Centre plate of a small hexacopter, which also feeds battery current (73 A in bursts) to six speed controllers. 1,500 a year. Millimetres; x aft from the centre; everything repeats at -y.
- Arms lie underneath. Motor axes and headings: (-163.5, 153.5) 120°; (0, 185) 65°; (124, 79.5) 20°. M3 screws: 116 inboard, 7 to each side, and 128 inboard.
- M3 pillars on top: (-125.5, 24.5), (-52.5, 52), (19, 23.5).
- Flight controller: M3, 30.5 and 45 squares about x = -59.
- Speed controllers: (-109.5, 22.5) turned 90°, (-76.5, 43), (-13, 30.5). Each has two 8-way pin rows, fore and aft before turning, pitch 2.54, 21.8 apart, way 7 empty.
- 12 AWG battery leads at (-30, 7).
- An upright 1.5 plate at x = -129.5, with tabs 10.5 wide at y = 10.5.
- The battery's 20 mm rear strap pulls down 10 N at x = 50.

The plate has to carry both load and copper, so it is a circuit board in FR4, 1.6 mm thick, with a routed outline.

Six lobes cover the arm roots and end 109 mm from each motor. Scallops between them remove board that holds nothing. A tail runs aft to carry the strap, in slots 30 x 3 mm that let the 20 mm strap shift to trim the balance. At the tail's root, x = 31, the board is 31 mm wide: 10 x 19 / (31 x 1.6²/6) = 14 MPa, which is low for FR4.

Arm, pillar and flight controller screws have 3.2 mm holes. The pin rows have 1 mm holes and none at way 7, so a controller fits only one way round. The battery leads are soldered in 2.8 mm holes.

A router cannot cut square slot ends, so each 1.6 mm tab slot runs into a 2.2 mm hole at both ends. Two windows lighten the plate, and further 3 mm slots take ties.

CAD program (FreeCAD, mm):

```python
"""Power board."""

import math
import FreeCAD as App
import Part
from FreeCAD import Vector

BOARD_T = 1.6
SPAN = 370
FRONT = (-163.5, 153.5, 120)
MIDDLE = (0, SPAN / 2, 65)
REAR = (124, 79.5, 20)
M3_CLEAR = 3.2
ROOT_X, ROOT_HALF = -109, 12.6  # where the arm leaves the board
ARM_SCREWS = [(-116, 7), (-116, -7), (-128, 0)]
HUB_NOSE = [(-150.5, 10, 6), (-142.5, 27, 1.5), (-122, 29, 22)]
HUB_FRONT_SCALLOP = (-73, 60.5, 25)
HUB_REAR_SCALLOP = (-32.5, 36, 27)
HUB_CORNER_R = 1.5
HUB_END_X = 31
BOARD_TAIL = [(HUB_END_X, 15.5, 2), (63, 20.5, 4), (70, 16.5, 4), (72.5, 0, 50)]
HUB_WINDOWS = [(-109.5, 22, 21, 5), (6, 24, 25, 6)]  # x, length, width, corner cut
WINDOW_R = 2
STANDOFFS = [(-125.5, 24.5), (-52.5, 52), (19, 23.5)]
CONTROLLER_X, CONTROLLER_PATTERNS = -59, (30.5, 45)  # the two standard flight controller squares
BOARD_SLOT_W = 3
BOARD_SLOTS = [(-144, -124.5, 0), (-76, -42, 22.5), (-61.5, -28.5, 34.5), (-58, -32.5, 46.5), (0, 14.5, 22.5), (38, 68, 5.5)]  # from x, to x, y
TAB_SLOT_AT, TAB_SLOT, TAB_RELIEF_D = (-129.5, 10.5), (9, 1.6), 2.2  # for the flight camera plate's tabs
LEAD_PAD, LEAD_HOLE = (-30, 7), 2.8  # ahead of the battery's seat
ESC_PLACES = [(-109.5, 22.5, 90), (-76.5, 43, 0), (-13, 30.5, 0)]
STRIP_Y, STRIP_PINS, STRIP_PITCH, STRIP_HOLE = 10.9, 8, 2.54, 1
STRIP_KEY = 7  # this pin is left out and its holes are not drilled, so that neither strip nor controller goes on turned round


def both_sides(rows):
    """The right side's (x, y) or (x, y, heading), then the left side's."""
    return [*rows, *[(x, *[-v for v in rest]) for x, *rest in rows if rest[0]]]


def on_arm(station, along, across):
    x, y, heading = station
    c, s = math.cos(math.radians(heading)), math.sin(math.radians(heading))
    return x + along * c - across * s, y + along * s + across * c


def rounded_outline(half):
    """A face that is symmetric about x, from the corners (x, y, radius) of its +y half."""
    corners = [*half, *[(x, -y, r) for x, y, r in reversed(half) if y]][::-1]
    points = [Vector(x, y, 0) for x, y, r in corners]
    arcs = []
    for i, (x, y, r) in enumerate(corners):
        corner = points[i]
        back = (points[i - 1] - corner).normalize()
        ahead = (points[(i + 1) % len(points)] - corner).normalize()
        half_angle = back.getAngle(ahead) / 2
        inward = (back + ahead).normalize()
        reach = r / math.tan(half_angle)
        middle = corner + inward * (r / math.sin(half_angle) - r)
        arcs.append((corner + back * reach, middle, corner + ahead * reach))
    edges = []
    for i, arc in enumerate(arcs):
        edges.append(Part.Arc(*arc).toShape())
        edges.append(Part.LineSegment(arc[2], arcs[(i + 1) % len(arcs)][0]).toShape())
    return Part.Face(Part.Wire(edges))


def window(x, length, width, cut):
    x0, x1, y = x - length / 2, x + length / 2, width / 2
    return rounded_outline([(*corner, WINDOW_R) for corner in ((x0, y - cut), (x0 + cut, y), (x1 - cut, y), (x1, y - cut))])


def hub_outline(tail):
    front, middle, rear = ([(*on_arm(station, ROOT_X, side * ROOT_HALF), HUB_CORNER_R) for side in (1, -1)] for station in (FRONT, MIDDLE, REAR))
    return rounded_outline([*HUB_NOSE, *front, HUB_FRONT_SCALLOP, *middle, HUB_REAR_SCALLOP, rear[0], *tail])


def slot(x0, x1, y):
    r = BOARD_SLOT_W / 2
    a, b = Vector(x0 + r, y - r, 0), Vector(x1 - r, y - r, 0)
    c, d = Vector(x1 - r, y + r, 0), Vector(x0 + r, y + r, 0)
    return Part.Face(Part.Wire([
        Part.LineSegment(a, b).toShape(),
        Part.Arc(b, Vector(x1, y, 0), c).toShape(),
        Part.LineSegment(c, d).toShape(),
        Part.Arc(d, Vector(x0, y, 0), a).toShape(),
    ]))


def tab_slot(x, y):
    """A slot along y with a round relief at each end."""
    length, width = TAB_SLOT
    r, w = TAB_RELIEF_D / 2, width / 2
    h = length / 2 - math.sqrt(r**2 - w**2)  # where the sides meet the reliefs
    end = length / 2 + r
    a, b = Vector(x + w, y - h, 0), Vector(x + w, y + h, 0)
    c, d = Vector(x - w, y + h, 0), Vector(x - w, y - h, 0)
    return Part.Face(Part.Wire([
        Part.LineSegment(a, b).toShape(),
        Part.Arc(b, Vector(x, y + end, 0), c).toShape(),
        Part.LineSegment(c, d).toShape(),
        Part.Arc(d, Vector(x, y - end, 0), a).toShape(),
    ]))


def holes(spots, diameter):
    return [Part.makeCylinder(diameter / 2, BOARD_T, Vector(x, y, 0)) for x, y in spots]


STATIONS = both_sides([FRONT, MIDDLE, REAR])
ARM_SCREW_SPOTS = [on_arm(station, *screw) for station in STATIONS for screw in ARM_SCREWS]
STANDOFF_SPOTS = both_sides(STANDOFFS)
CONTROLLER_SPOTS = both_sides([(CONTROLLER_X + way * side / 2, side / 2) for side in CONTROLLER_PATTERNS for way in (-1, 1)])
LEAD_SPOTS = both_sides([LEAD_PAD])
ESC_SPOTS = both_sides(ESC_PLACES)
STRIP_PIN_SPOTS = [((k - (STRIP_PINS + 1) / 2) * STRIP_PITCH, 0) for k in range(1, STRIP_PINS + 1) if k != STRIP_KEY]
STRIP_SPOTS = [(*on_arm(esc, 0, y), esc[2]) for esc in ESC_SPOTS for y in (STRIP_Y, -STRIP_Y)]


def power_board_shape():
    """The routed outline, windows and slots."""
    up = Vector(0, 0, BOARD_T)
    openings = [window(*sizes) for sizes in HUB_WINDOWS]
    for x0, x1, y in BOARD_SLOTS:
        openings += [slot(x0, x1, side_y) for side_y in ((y, -y) if y else (y,))]
    openings += [tab_slot(*spot) for spot in both_sides([TAB_SLOT_AT])]
    return hub_outline(BOARD_TAIL).extrude(up).cut([face.extrude(up) for face in openings])


board = power_board_shape().cut([
    *holes([*ARM_SCREW_SPOTS, *STANDOFF_SPOTS, *CONTROLLER_SPOTS], M3_CLEAR),
    *holes([on_arm(strip, *pin) for strip in STRIP_SPOTS for pin in STRIP_PIN_SPOTS], STRIP_HOLE),
    *holes(LEAD_SPOTS, LEAD_HOLE),
])

result = board
Part.show(result)
```
